- Holds a drone motor's rotor down: it clamps the lower bearing's inner ring to the shaft and takes the rotor's lift.
- Datum: the bearing's lower face.
- Bearing 6003: inner ring 17 mm bore, 22.8 mm outside; outer ring starts at 23.2 mm and stands still.
- Shaft: ends 0.3 mm above the datum, with an M8 thread for a button-head screw (head 14 mm across, 4.4 mm high).
- Free depth below the datum: 13 mm.
- Lift 490 N, up to 3400 rpm, damp air.
- Annual quantity 1,600.

A plain ring under the screw head does this. It has to bridge from the 14 mm head to the inner ring, which begins at 17 mm, without touching the outer ring at 23.2 mm. I make it 22 mm outside, so it covers most of the inner ring's face and keeps 0.6 mm from the part that stands still.

The bore is 8.5 mm for the M8. The shaft stops 0.3 mm short, so the ring bears on the bearing first and the screw really clamps it. At 3 mm thick, the lift alone shears it round the head's edge with 490 / (π x 14 x 3) = 3.7 MPa. The screw's own pull is far greater: tightened to 10 N m, an M8 pulls about 10 / (0.2 x 0.008) = 6,250 N, or 47 MPa in the same section. That pull also dishes the ring, over the 2 mm between the head's edge and the bearing's rounded corner, with 6,250 x 2 / 2π = 1,990 N mm. At 190 MPa, the least yield strength of 303, the ring's 6.75 x 3 mm section gives way at 190 x 6.75 x 3² / 4 = 2,890 N mm, so 3 mm holds; the screw is tightened to 10 N m and no more. Ring and head together use 7.4 mm of the depth.

Damp air calls for stainless. Grade 303 cuts cleanly, and the ring is turned and parted off from bar.

The part in CadQuery (millimetres):

```python
"""Shaft retainer. The screw's head bears on z = 0; the bearing's lower face, the datum, lies on z = 3."""

import cadquery as cq

bore = 8.5
outside = 22
long = 3

sleeve = cq.Workplane("XY").circle(outside / 2).circle(bore / 2).extrude(long)

result = sleeve
```
